Inside a robot's hand, a motor turns along with the gripper and gets its current through a small slip ring below it. This part makes the slip ring's rotor turn with the motor. Datum is the motor's flat tail, 40 mm in diameter. The rotor is 8 mm across, on the same axis, and its end is 13 mm below the tail; the slip ring's fixed face is 19 mm below, and on it three screw heads stand 1.65 mm high, on a 35 mm circle. Leads from the rotor plug into the tail, and must be reachable with the part in place.

Another motor stands beside it, its side 24 mm from the axis. The torque is only the ring's friction. It gets warm in there, up to 65 °C, and neither motor nor rotor may be drilled. Fifty a year.

No drilling and almost no torque suggest a push fit, so I make a cup in acetal, which gives enough to grip both ends without harming them. Turned from bar, it needs two milled windows and nothing else.

The rim is bored 39.8 mm and goes 8 mm over the motor's tail, 0.2 mm tight. Acetal grows about 0.0035 mm per degree more than a 40 mm metal tail, so the grip lasts some 57 K, to about 77 °C. The floor is bored 7.9 mm and holds 3 mm of the rotor.

Between tail and floor is a 12 mm space for the plugs, with a 19 × 9 mm window on each side to reach them. The floor is 4 mm thick and ends 3 mm above the fixed face, which leaves 1.35 mm over the screw heads. At 44 mm outside, the cup turns 2 mm clear of the other motor.

The part in CadQuery (millimetres):

```python
"""Slip ring driver. Sits on the claw drive's tail and turns the slip ring's rotor, whose leads are plugged into that tail through its windows."""

import cadquery as cq

ACETAL_PRESS = 0.2  # comes off a seat in acetal, which then stays tight to 65 C
LEAD_IN = 0.5
CLAW_MOTOR_D = 40

LEAD_ROOM = 12

seat_d = CLAW_MOTOR_D - ACETAL_PRESS

part = (
    cq.Workplane("XZ")
    .polyline([
        (7.9 / 2, -LEAD_ROOM - 4),
        (44 / 2, -LEAD_ROOM - 4),
        (44 / 2, 8),
        (seat_d / 2, 8),
        (seat_d / 2, 0),
        (36 / 2, 0),
        (36 / 2, -LEAD_ROOM),
        (7.9 / 2, -LEAD_ROOM),
    ])
    .close()
    .revolve(360, (0, 0, 0), (0, 1, 0))
)

# Lead-ins of the bore and the seat, and the outer edge
part = part.faces("<Z").edges(cq.selectors.RadiusNthSelector(0)).chamfer(LEAD_IN)
part = part.faces("<Z").edges(cq.selectors.RadiusNthSelector(-1)).chamfer(1)
part = part.faces(">Z").edges(cq.selectors.RadiusNthSelector(0)).chamfer(LEAD_IN)

# Windows for the leads
windows = (
    cq.Workplane("YZ", origin=(0, 0, -LEAD_ROOM / 2))
    .slot2D(10 + 9, 9)
    .extrude(22, both=True)
)

result = part.cut(windows)
```
